Please design the screw that pushes and pulls the three jaws of a keyless chuck. Take the front face of the body's boss as datum.

Behind it, the body has M8 x 1 left-hand thread from 2.3 to 23.4 mm, with a mouth countersunk to 12.6 mm; the machine's arbor begins at 26.4. Ahead of it, the jaws' heels end at 19.2 when shut and come back 14.7, where the screw must stop on the boss. At least 8 mm of full thread must stay engaged.

Each heel is 3.94 thick and 2.3 high, and reaches from the axis to 11 mm out when shut. In front of it a groove, 2.5 high and 0.9 deep, is cut into one side only, the clockwise one seen from the jaws' tips. The heels slide 5.4 mm radially and are hooked in from outside. The surrounding chamber is 19.5 mm in bore, narrowing at 20 degrees a side to 16.8 at 24.7.

Load: 17 kN of push with 10 Nm, plus 1,800 N from the drill on the front face. Greased. We build 6,000 a year.

The neck behind the head decides the material. It must lie under the thread's root, so it is 6.6 mm: 17 kN gives 497 MPa and 10 Nm adds 177 of shear, 585 combined, or about 630 with the drill's thrust. I choose 31CrMoV9 from heat-treated bar, yield about 800, nitrided thinly so that the core stays tough. A 3 mm radius flares the neck into the head and fits the body's countersink. The stress there comes close to yield and needs a test.

The head is 19 x 9 mm and tapers to 17 at its face to follow the chamber. Three milled T-slots, open outward, have a 3.3 mm throat and a 6 x 2.5 mm room. They sit 0.45 mm off centre because the heels hook on one side. The heels have 0.2 mm of lash, and 4.5 mm of solid head lies behind them.

The stem is 25.7 mm long. It keeps 8 mm of full thread when shut and clears the arbor by 0.7 mm when open.

CAD program (build123d, mm):

```python
"""Pressure screw. z runs back from the front face of its head.

The datum, the front face of the body's boss, lies at z = 23.7 when the jaws are shut and at z = 9 when they are open.
"""

from math import cos, radians, sin, tan
from build123d import *

JAWS = 3
SLOPE = 20
SIN, COS, TAN = (f(radians(SLOPE)) for f in (sin, cos, tan))
STROKE = 14.7  # for shanks from 0.3 to 10: the jaws open to 10.9, or 10.1 with all play against them
THREAD_D = 8
EDGE = 0.3
TIP_R = 5
GROOVE_DEPTH = 0.9
HEAD_D, HEAD_H, THREAD_CHAMFER = 19, 9, 0.7
FACE_D = 17  # the head tapers to its face like the chamber around it
ENGAGED = 8  # full thread that stays in the body when shut
THROAT_W, LIP_H, TEE_W, TEE_H = 3.3, 2, 6, 2.5  # T-slots for the heels
TEE_Y = -GROOVE_DEPTH / 2
UNDERCUT_D, UNDERCUT_FLAT, UNDERCUT_L, UNDERCUT_R = 6.6, 3.6, 5, 3  # thread relief, just under the root, flared into the head
SINK_DEPTH = (UNDERCUT_D - THREAD_D) / 2 + UNDERCUT_R  # the body's countersink takes that flare when the jaws are open
STEM_L = STROKE + SINK_DEPTH + ENGAGED + THREAD_CHAMFER
SCREW_L = HEAD_H + STEM_L


def cone_z(d):
    """Height at which a cone that widens by SLOPE a side, from 2 * TIP_R at its foot, is d across."""
    return (d / 2 - TIP_R) / TAN


HEAD_TAPER = [(FACE_D / 2 - EDGE, 0), (FACE_D / 2 + EDGE * TAN, EDGE), (HEAD_D / 2, cone_z(HEAD_D) - cone_z(FACE_D))]
UNDERCUT = [(UNDERCUT_D / 2, HEAD_H), (UNDERCUT_D / 2, HEAD_H + UNDERCUT_FLAT), (THREAD_D / 2, HEAD_H + UNDERCUT_L)]

with BuildPart() as screw:
    with BuildSketch(Plane.XZ) as half:
        Polygon((0, 0), *HEAD_TAPER, (HEAD_D / 2, HEAD_H - EDGE),
                (HEAD_D / 2 - EDGE, HEAD_H), *UNDERCUT, (THREAD_D / 2, SCREW_L - THREAD_CHAMFER),
                (THREAD_D / 2 - THREAD_CHAMFER, SCREW_L), (0, SCREW_L), align=None)
        fillet(half.vertices().sort_by_distance(UNDERCUT[0])[0], UNDERCUT_R)
    revolve(axis=Axis.Z)
    for width, z, height in (THROAT_W, 0, LIP_H), (TEE_W, LIP_H, TEE_H):  # three radial T-slots
        with BuildSketch(Plane.XY.offset(z)):
            with PolarLocations(HEAD_D / 2, JAWS), Locations((0, TEE_Y)):
                SlotCenterToCenter(HEAD_D, width)
        extrude(amount=height, mode=Mode.SUBTRACT)

result = screw.part
```
